A servomotor's rotor turns on this part at up to 5,500 rpm and delivers 33.6 N m at peak, with a belt pulling 600 N at the middle of the output end. From the mounting face, rearward positive, it meets: a hub, 19 k6, from -40 to 0 mm, with a 6 x 6 x 30 mm key 3 mm from the end and an M6 thread; bearings of 20 mm bore from 11.5 to 25.5 mm, with a circlip in front, and of 15 mm bore from 126 to 137 mm, with a circlip behind; core sheets of 22.08 mm bore from 29 to 115 mm, with a tab 4.9 mm wide and 1.3 mm high; a 22 mm press ring to 120 mm; and a resolver rotor of 12 mm bore with a flat, from 140 to 156 mm, held by an M10 x 1 nut. 1,200 are needed a year.

C45 is strong enough: at peak torque the keyway section, taken as a solid 15.5 mm, sees 46 MPa of shear, and the belt adds about 30 MPa of bending at the front bearing. The shaft is turned from bar, milled, and ground between centres so that all seats run true to each other.

A 27 mm collar, 3.5 mm wide, stops two parts. The front bearing meets its front, the core its rear. From there the diameters only fall toward the tail, 22.04, 19.2, 15, 12 and 10 mm, so core, ring, bearing and resolver all go on from the rear.

The 19.2 mm neck lies just below the floor of the core's keyway: the cutter runs out freely and the sheets' tabs pass over it. Undercuts 0.2 mm deep at the shoulders let parts seat squarely. A flat on the tail, in line with both keyways, clocks the resolver to the magnets.

CAD program (CadQuery, mm):

```python
"""Shaft."""

import math
import cadquery as cq

EDGE = 0.3  # broken edges
PITCH = {2: 0.4, 2.5: 0.45, 3: 0.5, 4: 0.7, 6: 1}
DRILL_POINT = 140
LIP_S = 7.5
LIP_T = 2
ACTIVE_S, ACTIVE_L = 29, 86
ACTIVE_END_S = ACTIVE_S + ACTIVE_L
SLOT_W = 5
SLOT_DEPTH = 1.4
STACK_RING_BORE = 22
STACK_RING_L = 5
STACK_RING_TIGHT = 0.04
CORE_SEAT_D = STACK_RING_BORE + STACK_RING_TIGHT
FRONT_BEARING, REAR_BEARING = (20, 47, 14, 28.6), (15, 35, 11, 21.4)  # 6204 and 6202, clearance C3, greased and sealed on both sides
FRONT_BEARING_S, REAR_BEARING_S = LIP_S + LIP_T + 2, 126
SEAT_FIT = 0.01  # for k5 at the bearings and k6 at the hub
FRONT_CLIP, REAR_CLIP = (19, 1.3, 1.2, 2.6, 4), (14.3, 1.1, 1, 2.2, 3.6)
SHAFT_D, SHAFT_L = 19, 40
KEY_W, KEY_L, KEY_DEPTH, KEY_S = 6, 30, 3.5, -22
KEYWAY_W = KEY_W - 0.03  # P9
CENTRE_M, CENTRE_THREAD, CENTRE_SINK_D = 6, 16, 8
COLLAR_D, NECK_D = 27, 19.2
TAIL_M, TAIL_PITCH, SHAFT_END_S = 10, 1, 162.5
RELIEF_D, RELIEF_W, TAIL_CENTRE_D = 8.4, 2, 4
UNDERCUT_W, UNDERCUT = 1, 0.2  # at shoulders that a part must sit against
RESOLVER_S, RESOLVER_L = 140, 16
RESOLVER_BORE = 12
RESOLVER_FLAT, RESOLVER_FLAT_S = 5.2, 143  # a flat in line with the keyways clocks its rotor to the magnets
RESOLVER_END_S = RESOLVER_S + RESOLVER_L


def slope(angle):
    return math.tan(math.radians(angle))


def half_section(points):
    """A section to revolve about z, from (diameter, z) corners."""
    return cq.Workplane("XZ").polyline([(d / 2, z) for d, z in points]).close()


def drill_depth(m, thread):
    return thread + 3 * PITCH[m]


def tapped_hole(m, thread):
    """A blind tapped hole that runs from z = 0 to -z."""
    core, depth = m - PITCH[m], drill_depth(m, thread)
    return half_section([(0, 0), (m, 0), (m, -thread), (core, -thread), (core, -depth), (0, -depth - core / 2 / slope(DRILL_POINT / 2))]).revolve()


FRONT_JOURNAL_D, REAR_JOURNAL_D = FRONT_BEARING[0] + SEAT_FIT, REAR_BEARING[0] + SEAT_FIT
FRONT_SHOULDER_S, STACK_END_S = FRONT_BEARING_S + FRONT_BEARING[2], ACTIVE_END_S + STACK_RING_L
TAIL_SEAT_D, THREAD_S = RESOLVER_BORE - 0.02, RESOLVER_END_S - RELIEF_W
SHAFT_STEPS = [
    (SHAFT_D + SEAT_FIT, 0), (FRONT_JOURNAL_D, FRONT_SHOULDER_S), (COLLAR_D, ACTIVE_S), (CORE_SEAT_D, STACK_END_S),
    (NECK_D, REAR_BEARING_S), (REAR_JOURNAL_D, RESOLVER_S), (TAIL_SEAT_D, THREAD_S), (TAIL_M, SHAFT_END_S)]
SHAFT_GROOVES = [
    (FRONT_CLIP[0], FRONT_BEARING_S - FRONT_CLIP[1], FRONT_CLIP[1]), (REAR_CLIP[0], REAR_BEARING_S + REAR_BEARING[2], REAR_CLIP[1]), (RELIEF_D, THREAD_S, RELIEF_W),
    (SHAFT_D - 2 * UNDERCUT, -UNDERCUT_W, UNDERCUT_W), (FRONT_BEARING[0] - 2 * UNDERCUT, FRONT_SHOULDER_S - UNDERCUT_W, UNDERCUT_W),
    *[(d - 2 * UNDERCUT, s, UNDERCUT_W) for d, s in ((CORE_SEAT_D, ACTIVE_S), (REAR_BEARING[0], REAR_BEARING_S), (RESOLVER_BORE, RESOLVER_S))]]


def shaft_outline():
    """Corners of the stepped shaft, each step with a chamfer at its free edge."""
    steps, corners, start = SHAFT_STEPS, [], -SHAFT_L
    for k, (d, end) in enumerate(steps):
        before, after = steps[k - 1][0] if k else 0, steps[k + 1][0] if k + 1 < len(steps) else 0
        front, rear = (EDGE if before else 1), (EDGE if after else TAIL_PITCH * 0.7)
        corners += [(d - 2 * front, start), (d, start + front)] if before < d else [(d, start)]
        corners += [(d, end - rear), (d - 2 * rear, end)] if after < d else [(d, end)]
        start = end
    return corners


shaft = half_section([(0, -SHAFT_L), *shaft_outline(), (0, SHAFT_END_S)]).revolve()
for d, s, width in SHAFT_GROOVES:
    shaft = shaft.cut(half_section([(d, s), (COLLAR_D, s), (COLLAR_D, s + width), (d, s + width)]).revolve())
shaft = shaft.cut(tapped_hole(CENTRE_M, CENTRE_THREAD).rotate((0, 0, 0), (1, 0, 0), 180).translate((0, 0, -SHAFT_L)))
for d, s, inward in ((CENTRE_SINK_D, -SHAFT_L, 1), (TAIL_CENTRE_D, SHAFT_END_S, -1)):
    shaft = shaft.cut(half_section([(0, s), (d, s), (0, s + inward * d / 2 / slope(30))]).revolve())

keyway = (
    cq.Workplane("ZX")
    .workplane(offset=SHAFT_D / 2 - KEY_DEPTH)
    .center(KEY_S, 0)
    .slot2D(KEY_L, KEYWAY_W)
    .extrude(KEY_W)
)
core_slot = (
    cq.Workplane("ZX")
    .workplane(offset=CORE_SEAT_D / 2 - SLOT_DEPTH)
    .center((ACTIVE_S + STACK_END_S) / 2, 0)
    .slot2D(STACK_END_S - ACTIVE_S + SLOT_W, SLOT_W)
    .extrude(KEY_W)
)
resolver_flat = (
    cq.Workplane("XY", origin=(0, RESOLVER_FLAT, RESOLVER_FLAT_S))
    .box(RESOLVER_BORE, RESOLVER_BORE, RESOLVER_L, centered=(True, False, False))
)

result = shaft.cut(keyway).cut(core_slot).cut(resolver_flat)
```
